- Carries the hook of an extension spring on a post, so that the hook can swing without rubbing on steel.
- Datum: the post's axis and its shoulder. Journal 7.9 mm in diameter, stainless steel; a retaining clip 8.0 mm from the shoulder.
- Hook: 2 mm stainless wire, 12 mm across inside, pulling square to the post, 4 mm from the shoulder. The coils begin 15 mm from the axis.
- Pull up to 69 N, with a swing of some tens of degrees twice in every wave, for months.
- It has to connect the spring electrically to the post, which is protected by zinc.
- Sea water, no grease.
- Yearly need: 360, twelve in each vehicle.

Phosphor bronze answers both demands: it runs on wet stainless steel without grease, and it conducts, so the zinc also protects the spring. A plastic roller would cut the spring off.

The 8 mm bore turns on the 7.9 mm journal. At 69 N it bears about 1 MPa, so wear should be slow. The width of 7.6 mm leaves 0.4 mm of play under the clip.

The groove's seat is 11.6 mm in diameter, just inside the hook's 12 mm, so the wire lies round it instead of touching at one point. It is 2.65 mm wide for the 2 mm wire. The 15 mm flanges stand 1.7 mm above the seat and keep the hook on, and they end 7.5 mm short of the coils.

At 360 a year it suits a bar lathe: drilled, reamed, grooved and parted in one chucking.

The part in FreeCAD (millimetres):

```python
"""Spring roller. z runs along the post's axis from the roller's mid-width; the post's shoulder is at z = -4."""

import FreeCAD as App
import Part
from FreeCAD import Vector

ROLLER_BORE, ROLLER_SEAT, ROLLER_D, ROLLER_W, ROLLER_GROOVE = 8, 11.6, 15, 7.6, 2.65  # each hook lies on a bronze roller, which turns on its post and bonds the spring to the zincs


def ring(d, bore, lo, hi):
    """A ring about z from lo to hi."""
    base = Vector(0, 0, lo)
    return Part.makeCylinder(d / 2, hi - lo, base).cut(Part.makeCylinder(bore / 2, hi - lo, base))


def groove(d, lo, hi):
    return ring(80, d, lo, hi)


roller = ring(ROLLER_D, ROLLER_BORE, -ROLLER_W / 2, ROLLER_W / 2)
roller = roller.cut(groove(ROLLER_SEAT, -ROLLER_GROOVE / 2, ROLLER_GROOVE / 2))

result = roller
Part.show(result)
```
